A 20 g board camera is held by its lens holder, 14.8 mm across, which lies in a half-round saddle. Your part closes over the holder from above and grips it, so that the camera neither slips nor turns when a robot walks or is bumped. Only one is needed each year.

Take heights from the lens axis. The saddle is 5 mm deep along the lens and ends 0.2 mm below the axis. At 16 mm to each side it has an M1.6 thread in an ear 2.6 mm thick, reaching out to 18.5 mm. Countersunk screws, 5 mm long with 3.2 mm heads, are to hand. The camera's circuit board stands 7 mm behind the saddle. The student who adjusts the lens must be able to take this part off from above with a small hexagon key.

To grip, the cap must touch the holder before it touches the saddle. It therefore starts 0.2 mm above the lens axis, which leaves a 0.4 mm gap for the screws to pull on.

It is half an eight-sided ring, 25 mm across flats, with a wall of 5.1 mm over the lens that does not spring open. At 5 mm deep it matches the saddle and stays clear of the board.

The ears are 2.6 mm thick. A 5 mm screw then has 5 - 2.6 - 0.4 = 2 mm in the saddle's thread. The heads are countersunk into the ears, open to a key from above.

The corner between ear and ring has a 1.8 mm radius, which suits a cutter and ends just short of the screw's head.

Milled from 6061-T6 flat bar, the whole outline and the half bore come from one direction, which suits a single piece.

The part in FreeCAD (millimetres):

```python
"""Camera cap. The ring's upper half, which two screws draw onto the lens's holder. The lens axis runs along Y at z = 29."""

import math
import FreeCAD as App
import Part
from FreeCAD import Vector

M1_6_CLEAR = 1.8
CAMERA_T = 5
INSIDE_R = 1.8  # inside corners between the ring and its ears
LENS_Z, RING_AF, RING_GAP, EAR_HALF, EAR_TOP, EAR_SCREW_X = 29, 25, 0.4, 18.5, 2.8, 16
RING_SIDE = RING_AF * math.tan(math.radians(22.5))
CLAMP_HEAD_D = 3.2
LENS_D = 14.8


def ring_half(corners, inside):
    """Half of the eight-sided ring that grips the lens. corners: its right side, as (x, z); inside: those that a cutter leaves round."""
    outline = corners + [(-x, z) for x, z in reversed(corners)]
    points = [Vector(x, -CAMERA_T / 2, z) for x, z in outline]
    profile = Part.Face(Part.makePolygon(points + points[:1]))
    half = profile.extrude(Vector(0, CAMERA_T, 0))
    rounded = [Vector(side * x, 0, z) for x, z in inside for side in (-1, 1)]
    half = half.makeFillet(INSIDE_R, [e for e in half.Edges if any((e.CenterOfMass - p).Length < 0.01 for p in rounded)])
    return half.cut(Part.makeCylinder(LENS_D / 2, CAMERA_T + 2, Vector(0, -CAMERA_T / 2 - 1, LENS_Z), Vector(0, 1, 0)))


ear = (RING_AF / 2, LENS_Z + EAR_TOP)
corners = [(EAR_HALF, LENS_Z + RING_GAP / 2), (EAR_HALF, LENS_Z + EAR_TOP), ear, (RING_AF / 2, LENS_Z + RING_SIDE / 2), (RING_SIDE / 2, LENS_Z + RING_AF / 2)]
cap = ring_half(corners, [ear])
for x in (-EAR_SCREW_X, EAR_SCREW_X):
    top = Vector(x, 0, LENS_Z + EAR_TOP)
    down = Vector(0, 0, -1)
    cap = cap.cut(Part.makeCylinder(M1_6_CLEAR / 2, EAR_TOP, top, down))
    cap = cap.cut(Part.makeCone(CLAMP_HEAD_D / 2, 0, CLAMP_HEAD_D / 2, top, down))

result = cap
Part.show(result)
```
